Background: behind the tank of a spraying drone lies a deck with its power electronics. A cover is wanted over it that also carries two satellite antennas. 1,000 a year.

Requirements, from the deck's centre at the seam with the lower cover:
- M4 threads in the deck's top, 36.8 mm above the seam: at ±132 mm, 72 mm aft, and at ±104 mm, 116 mm aft;
- the electronics' door and its screws end 148 mm aft;
- the battery, 206 mm wide and reaching 92 mm aft, is lifted straight out several times an hour with the cover in place;
- antennas at ±152 mm, 32 mm aft, standing square to the deck, 32 mm across and 55 g each, on M10 studs 12 mm long. Their feet should be at least 95 mm above the seam;
- hinged arms need the flanks free beyond 170 mm out, from 95 mm aft forward, up to 45 mm above the seam;
- sun, spray, daily washing.

Sun and water decide the material: ASA keeps its colour outdoors, so the cover needs no paint. It is one moulded shell with 2.8 mm walls, reaching 176 mm aft, which leaves room behind the electronics' door.

The battery comes out so often that the cover must never be in its way. I cut a bay 220 mm wide and 106 mm deep into the front edge, at least 5 mm clear of the pack.

The shell itself is only 79 mm high. Rather than raise all of it, I put a hollow pad, 50 mm square at its foot, under each antenna. The pads end at 104 mm and have 10.5 mm holes for the studs; nuts go on from inside.

Four wells lead the screws down to the deck, and their 2.5 mm floors are clamped on metal. Wells, pads and the open arm notches are all drafted for a straight pull.

CAD program (CadQuery, mm):

```python
"""Tail cover."""

import math
import cadquery as cq

LEFT, RIGHT = -1, 1
CLEAR = {3: 3.4, 4: 4.5, 5: 5.5, 6: 6.6, 8: 9.0}
DECK_GAP, PLATE_T = 64, 5
DECK_OUT = DECK_GAP / 2 + PLATE_T
COVER_WALL = 2.8
SEAM_GAP = 0.4
TAIL_SEAT = DECK_OUT - SEAM_GAP / 2
TAIL_RIM = [(0, -176), (140, -172), (210, -112), (212, 70)]
TAIL_ROUND = (0.3, 0.2, 0.15, 0.05)
TAIL_COVER = [(0, TAIL_RIM), (48, [(0, -172), (138, -168), (207, -110), (209, 68)]), (70, [(0, -160), (132, -156), (196, -104), (198, 66)]), (79, [(0, -136), (120, -132), (172, -92), (174, 64)])]
TAIL_COVER_EDGE = [(110, -98, 6), (110, 8, 6), (250, 8)]
TAIL_NOTCH_Y, TAIL_NOTCH_H, TAIL_WELLS = -102, 52, [(132, -72), (104, -116)]
RTK_AT = (152, 32)
RTK_FOOT = 50
RTK_SEAT = 104
WELL_D, WELL_FLOOR = 9.5, 2.5


def tan(degrees):
    return math.tan(math.radians(degrees))


def both_sides(points):
    return [*points, *[(-p[0], *p[1:]) for p in reversed(points) if p[0]]]


def outline(points, z):
    """The closed wire through corners (x, y) or (x, y, radius) at height z."""
    corners = [cq.Vector(p[0], p[1], z) for p in points]
    ends, edges = [], []
    for k, (corner, p) in enumerate(zip(corners, points)):
        radius = p[2] if len(p) > 2 else 0
        if not radius:
            ends.append((corner, None, corner))
            continue
        a = (corners[k - 1] - corner).normalized()
        b = (corners[(k + 1) % len(corners)] - corner).normalized()
        half = a.getAngle(b) / 2
        reach = radius / math.tan(half)
        middle = corner + (a + b).normalized() * (radius / math.sin(half) - radius)
        ends.append((corner + a * reach, middle, corner + b * reach))
    for k, (start, middle, end) in enumerate(ends):
        if middle is not None:
            edges.append(cq.Edge.makeThreePointArc(start, middle, end))
        edges.append(cq.Edge.makeLine(end, ends[(k + 1) % len(ends)][0]))
    return cq.Wire.assembleEdges(edges)


def oblong(w, h, r=0, x=0, y=0):
    return [(x - w / 2, y - h / 2, r), (x + w / 2, y - h / 2, r), (x + w / 2, y + h / 2, r), (x - w / 2, y + h / 2, r)]


def inset(points, moves):
    """The anticlockwise outline with each side moved inward by its own size."""
    sides = [cq.Vector(b[0] - a[0], b[1] - a[1]).normalized() for a, b in zip(points, [*points[1:], points[0]])]
    out = []
    for k, p in enumerate(points):
        a, b = sides[k - 1], sides[k]
        turn = a.cross(b).z
        if abs(turn) < 0.5:
            shift = (cq.Vector(-a.y, a.x) * moves[k - 1] + cq.Vector(-b.y, b.x) * moves[k]) * (1 / (1 + a.dot(b)))
        else:
            shift = (b * moves[k - 1] - a * moves[k]) * (1 / turn)
        radius = p[2] if len(p) > 2 else 0
        out.append((p[0] + shift.x, p[1] + shift.y, radius and max(radius - math.copysign(1, turn) * moves[k], 0.3)))
    return out


def prism(points, start, end, draft):
    """An outline drawn out from start to end; it narrows toward the end."""
    far = inset(points, [abs(end - start) * tan(draft)] * len(points))
    return cq.Solid.makeLoft([outline(points, start), outline(far, end)], True)


def post(x, y, z0, z1, d, draft=0):
    if not draft:
        return cq.Solid.makeCylinder(d / 2, z1 - z0, cq.Vector(x, y, z0))
    return cq.Solid.makeCone(d / 2, d / 2 - (z1 - z0) * tan(draft), z1 - z0, cq.Vector(x, y, z0))


def flowing(z, corners, shares):
    """A closed outline at height z, each corner blended over a share of the sides next to it."""
    points, edges = [cq.Vector(p[0], p[1], z) for p in corners], []
    ends = [(p + (points[k - 1] - p) * shares[k], p + (points[(k + 1) % len(points)] - p) * shares[k]) for k, p in enumerate(points)]
    for k, p in enumerate(points):
        edges += [cq.Edge.makeBezier([ends[k][0], p, ends[k][1]]), cq.Edge.makeLine(ends[k][1], ends[(k + 1) % len(points)][0])]
    return cq.Wire.assembleEdges(edges)


def cover_outlines(levels, shares, wall):
    """The outlines to loft a cover through; with a wall, those of the room inside it."""
    levels, wires = [(z, both_sides(half)) for z, half in levels], []
    for k, (z, corners) in enumerate(levels):
        if wall:
            moves = []
            for i, (a, b) in enumerate(zip(corners, [*corners[1:], corners[0]])):
                inward, j, steps = cq.Vector(a[1] - b[1], b[0] - a[0]).normalized(), (i + 1) % len(corners), []
                for (z0, low), (z1, high) in zip(levels[max(k - 1, 0):k + 1], levels[max(k - 1, 0) + 1:k + 2]):
                    drift = cq.Vector(high[i][0] + high[j][0] - low[i][0] - low[j][0], high[i][1] + high[j][1] - low[i][1] - low[j][1])
                    slope = drift.dot(inward) / 2 / (z1 - z0)
                    steps.append(wall * (math.hypot(1, slope) - slope))
                moves.append(sum(steps) / len(steps))
            corners = inset(corners, moves)
        wires.append(flowing(z - wall, corners, [*shares, *shares[:0:-1]]))
    return wires


def cover_body(levels, shares, wall=0):
    return cq.Workplane(obj=cq.Solid.makeLoft(cover_outlines(levels, shares, wall), True))


def inner_edge(half, top):
    """What is left off a cover toward the tank."""
    return prism(both_sides([*half, (half[-1][0], 260)]), top, 0, draft=1)


top = TAIL_COVER[-1][0]
outside, room = cover_body(TAIL_COVER, TAIL_ROUND), cover_body(TAIL_COVER, TAIL_ROUND, COVER_WALL)
windows = []
for side in (LEFT, RIGHT):
    x, y = side * RTK_AT[0], -RTK_AT[1]
    outside = outside.union(prism(oblong(RTK_FOOT, RTK_FOOT, 12, x, y), top - 8, RTK_SEAT, draft=5))
    room = room.union(prism(oblong(RTK_FOOT - 2 * COVER_WALL, RTK_FOOT - 2 * COVER_WALL, 12 - COVER_WALL, x, y), top - 8, RTK_SEAT - COVER_WALL, draft=5))
    windows.append(post(x, y, RTK_SEAT - COVER_WALL - 1, RTK_SEAT + 1, 10.5))

# Bosses and bores of screw wells that stand on a deck plate
for x, y in both_sides(TAIL_WELLS):
    room = room.cut(post(x, y, TAIL_SEAT, 90, WELL_D + 4, -0.7))
    windows.append(post(x, y, TAIL_SEAT + WELL_FLOOR, 90, WELL_D, -0.7))
    windows.append(post(x, y, TAIL_SEAT - 1, TAIL_SEAT + 4, CLEAR[4]))

windows.append(inner_edge(TAIL_COVER_EDGE, 110))
notches = [prism(oblong(120, 360, 0, side * 222, TAIL_NOTCH_Y + 180), -1, TAIL_NOTCH_H, draft=3) for side in (LEFT, RIGHT)]

result = outside.cut(room)
for tool in [*windows, *notches]:
    result = result.cut(tool)
```
